This is the fixed base of a hollow geared turntable, 130 mm wide, with a clear 62 mm bore; 800 are needed a year. Heights count from the mounting plane. Four M8 screws on a 110 mm square and two 5 mm dowels at (60, −45) and (−60, 45) hold it. A fixed sleeve with an 80.015 mm foot stands at 10 mm, on six M4 × 10 screws on a 71 mm circle, and brings 4,000 N sideways. A 121.7 mm gear turns from 9.5 to 19.5 mm; above it runs a 122.6 mm flange, then a 126 mm brim from 24.9 mm. The input unit, 64 mm off at +Y, seats at 0.5 mm on four M4 screws on a 48 mm square. Its 43.8 mm square spigot and parts reach 9 mm, its 8.5 mm pinion 20 mm. It must enter 1.1 mm further out, then be fed into mesh. A home sensor needs two M2.5 threads 19 mm apart. Grease must stay in.

6061-T6 keeps the largest piece light, and at 800 a year milling from plate avoids a casting tool. The face is relieved by 0.5 mm, so the base rests on four corner pads.

The 80 mm seat makes the sleeve's foot 0.015 mm tight, because the six screws' friction alone won't hold 4,000 N. Their heads sink in pockets that end at 5.5 mm, clear of bore and machine. The gear cavity is 123 mm, which leaves 0.2 mm round the turning flange and a wall of 3.5 mm at the flats. A curb rises to 24.5 mm, 0.4 mm under the brim, to hold grease.

The input unit slides in a guide 44 mm wide and 46 mm long. It has 1.6 mm of room outwards, enough for the teeth to pass, and an M3 thread in the end wall takes the screw that feeds it in. A lobe carries the guide beyond the square plate. The sensor's threads stay blind in the flat opposite.

The model, in build123d:

```python
"""Housing."""

import math
from build123d import *

FRAME = 130
BORE = 62
CENTRES = 64  # table axis to input axis
EDGE = 0.3  # broken edges
LEAD = 0.5  # lead-in chamfers
THREADS = {2.5: (0.45, 2.05), 3: (0.5, 2.5), 4: (0.7, 3.3), 5: (0.8, 4.2)}  # size: pitch, tap drill
SCREW = 4  # ISO 4762 M4, class 12.9
SCREW_CLEAR = 4.5
DRILL_POINT = 118
FRAME_R, BLEND_R = 10, 5
PAD, PAD_R, PAD_EDGE = 30, 5, 0.4
Z_FACE, Z_PLATE, Z_BODY = 0.5, 11.5, 20
BODY_D = 141  # the round body behind the plate
BOLT_PITCH, BOLT_D = 110, 9  # for M8 bolts
DOWEL_D, DOWEL_ACROSS, DOWEL_ALONG = 5, 60, 45  # for ISO 2338 pins
HOUSING_DOWELS = [(DOWEL_ACROSS, -DOWEL_ALONG), (-DOWEL_ACROSS, DOWEL_ALONG)]
BORE_SCREWS, BORE_SCREW_PCD, BORE_SCREW_START = 6, 71, 90
POCKET_W, Z_POCKET = 9, 5.5
SENSOR_THREAD, SENSOR_PITCH, Z_SENSOR = 2.5, 19, 12.5
SENSOR_THREAD_DEPTH, SENSOR_DRILL_DEPTH, SENSOR_MOUTH = 2.6, 3.3, 0.1
CAVITY_D, Z_FLOOR = 123, 6.5  # room for the ring gear
RIM_D, Z_RIM = 88, 15  # rim that centres the sleeve
CURB_D, Z_CURB, ROOF_W = 126, 24.5, 20  # curb round the cavity, and its roof over the pinion
GUIDE_W, GUIDE_R, Z_GUIDE = 44, 6.5, 9.5  # guide in which the input unit slides into mesh
SLIDE_IN, SLIDE_OUT = 0.5, 1.5  # its travel each side of the meshed place
SETTING_THREAD = 3
Z_SETTING = 3.5
PINION_ROOM, Z_PINION_ROOM = 11, 21
Z_SLEEVE = 10
FOOT_D = 80
BLOCK, BLOCK_R = 60, 5
BLOCK_SCREW_PITCH = 48
BLOCK_THREAD_DEPTH = 9


def turned(points, corners=()):
    """A half section through points (radius, z), with chamfers (radius, z, size) at corners."""
    with BuildSketch(Plane.XZ) as section:
        with BuildLine():
            Polyline(*points, close=True)
        make_face()
        for r, z, size in corners:
            chamfer(section.vertices().sort_by_distance((r, z, 0))[0], size)
    return section.sketch


def point_length(d):
    return d / 2 / math.tan(math.radians(DRILL_POINT / 2))


def drill_depth(size, thread_depth):
    """Full depth of the tap drill under a blind thread."""
    return thread_depth + 3 * THREADS[size][0]


def blind_hole(d, depth, drill, drilled, flat=False, mouth=EDGE):
    """A tapped or reamed hole down from z = 0: chamfered mouth, d to depth, and the drilled hole under it."""
    tip = drilled + (0 if flat else point_length(drill))
    with BuildPart() as hole:
        revolve(turned([(0, 0), (d / 2 + mouth, 0), (d / 2, -mouth), (d / 2, -depth), (drill / 2, -depth), (drill / 2, -drilled), (0, -tip)]), Axis.Z)
    return hole.part


def tapped_hole(size, depth):
    return blind_hole(size, depth, THREADS[size][1], drill_depth(size, depth))


def up(z):
    """A face at z that looks along +Z."""
    return Plane.XY.offset(z)


def down(z):
    """A face at z that looks along -Z; its y is the piece's -Y."""
    return Plane((0, 0, z), x_dir=(1, 0, 0), z_dir=(0, 0, -1))


def housing_outline(raised=False):
    """The plate with the lobe under the input block; raised: the round body behind it."""
    with BuildSketch() as outline:
        RectangleRounded(FRAME, FRAME, FRAME_R)
        if raised:
            Circle(BODY_D / 2, mode=Mode.INTERSECT)
        with Locations((0, CENTRES)):
            RectangleRounded(BLOCK, BLOCK, BLOCK_R)  # behind the plate it closes the pinion's room
        fillet([v for v in outline.vertices() if abs(abs(v.X) - BLOCK / 2) < 0.001 and CENTRES - BLEND_R < v.Y < CENTRES + BLEND_R], BLEND_R)
    return outline.sketch


def curb_outline():
    """The curb round the gear cavity, with the roof over the pinion."""
    with BuildSketch() as outline:
        Circle(CURB_D / 2)
        with Locations((0, CENTRES)):
            RectangleRounded(ROOF_W, ROOF_W, BLEND_R)
        fillet([v for v in outline.vertices() if CENTRES - ROOF_W / 2 < v.Y < CURB_D / 2], BLEND_R)
    return outline.sketch


def guide_outline():
    with BuildSketch() as outline:
        with Locations((0, CENTRES + (SLIDE_OUT - SLIDE_IN) / 2)):
            RectangleRounded(GUIDE_W, GUIDE_W + SLIDE_IN + SLIDE_OUT, GUIDE_R)
    return outline.sketch


with BuildPart() as housing:
    extrude(housing_outline(), Z_PLATE, dir=(0, 0, 1))
    extrude(housing_outline(raised=True).moved(Pos(0, 0, Z_PLATE)), Z_BODY - Z_PLATE, dir=(0, 0, 1))
    chamfer(housing.edges().group_by(Axis.Z)[-1], EDGE)
    extrude(curb_outline().moved(Pos(0, 0, Z_BODY)), Z_CURB - Z_BODY, dir=(0, 0, 1))
    chamfer(housing.edges().group_by(Axis.Z)[-1], EDGE)

    # The face is relieved between four mounting pads
    with BuildSketch():
        Rectangle(2 * FRAME, 2 * FRAME)
        with GridLocations(FRAME, FRAME, 2, 2):
            RectangleRounded(2 * PAD, 2 * PAD, PAD_R, mode=Mode.SUBTRACT)
    extrude(amount=Z_FACE, mode=Mode.SUBTRACT)
    chamfer(housing.edges().group_by(Axis.Z)[0], PAD_EDGE)

    # Bore, seat of the sleeve, and gear cavity
    seat, rim, cavity = FOOT_D / 2, RIM_D / 2, CAVITY_D / 2
    revolve(turned([(0, 0), (BORE / 2, 0), (BORE / 2, Z_SLEEVE), (seat, Z_SLEEVE), (seat, Z_RIM), (rim, Z_RIM), (rim, Z_FLOOR), (cavity, Z_FLOOR),
                    (cavity, Z_CURB - EDGE), (cavity + EDGE, Z_CURB), (0, Z_CURB)], [(seat, Z_RIM, LEAD)]), Axis.Z, mode=Mode.SUBTRACT)

    # Pockets and holes for the bore screws; the edge of bore and pockets is chamfered
    with BuildSketch():
        with PolarLocations((BORE_SCREW_PCD - POCKET_W) / 2, BORE_SCREWS, BORE_SCREW_START):
            SlotCenterToCenter(POCKET_W, POCKET_W)
    extrude(amount=Z_POCKET, mode=Mode.SUBTRACT)
    face = housing.faces().filter_by(Plane.XY).group_by(Axis.Z)[1].sort_by(SortBy.AREA)[-1]
    chamfer(face.inner_wires()[0].edges(), EDGE)
    with PolarLocations(BORE_SCREW_PCD / 2, BORE_SCREWS, BORE_SCREW_START):
        Hole(SCREW_CLEAR / 2, Z_BODY)

    # Guide for the input unit, room for the pinion, and thread for the screw that sets the mesh
    extrude(guide_outline(), Z_GUIDE, dir=(0, 0, 1), mode=Mode.SUBTRACT)
    chamfer(housing.edges(Select.LAST).group_by(Axis.Z)[0], LEAD)
    with BuildSketch():
        with Locations((0, CENTRES)):
            SlotCenterToCenter(2 * SLIDE_OUT, PINION_ROOM, rotation=90)
    extrude(amount=Z_PINION_ROOM, mode=Mode.SUBTRACT)
    with Locations(Plane((0, CENTRES + BLOCK / 2, Z_SETTING), x_dir=(1, 0, 0), z_dir=(0, 1, 0))):
        CounterSinkHole(SETTING_THREAD / 2, SETTING_THREAD / 2 + EDGE, (BLOCK - GUIDE_W) / 2, 90)

    # Bolt and dowel holes of the machine face, countersunk at both ends
    with Locations(down(0), up(Z_PLATE)):
        with GridLocations(BOLT_PITCH, BOLT_PITCH, 2, 2):
            CounterSinkHole(BOLT_D / 2, BOLT_D / 2 + EDGE, Z_PLATE, 90)
    with Locations(*HOUSING_DOWELS):
        with Locations(down(0), up(Z_PLATE)):
            CounterSinkHole(DOWEL_D / 2, DOWEL_D / 2 + EDGE, Z_PLATE, 90)

    # Threads for the input housing: through the floor by the gear, blind in the lobe
    for x in (-BLOCK_SCREW_PITCH / 2, BLOCK_SCREW_PITCH / 2):
        with Locations(Location(down(Z_FACE)) * Pos(x, BLOCK_SCREW_PITCH / 2 - CENTRES)):
            CounterSinkHole(SCREW / 2, SCREW / 2 + EDGE, Z_FLOOR - Z_FACE, 90)
        with Locations(Location(down(Z_FACE)) * Pos(x, -BLOCK_SCREW_PITCH / 2 - CENTRES)):
            add(tapped_hole(SCREW, BLOCK_THREAD_DEPTH), mode=Mode.SUBTRACT)

    # Threads for a home sensor's bracket
    with Locations(Plane((0, -FRAME / 2, Z_SENSOR), x_dir=(1, 0, 0), z_dir=(0, -1, 0))):
        with GridLocations(SENSOR_PITCH, 0, 2, 1):
            add(blind_hole(SENSOR_THREAD, SENSOR_THREAD_DEPTH, THREADS[SENSOR_THREAD][1], SENSOR_DRILL_DEPTH, flat=True, mouth=SENSOR_MOUTH), mode=Mode.SUBTRACT)

result = housing.part
```
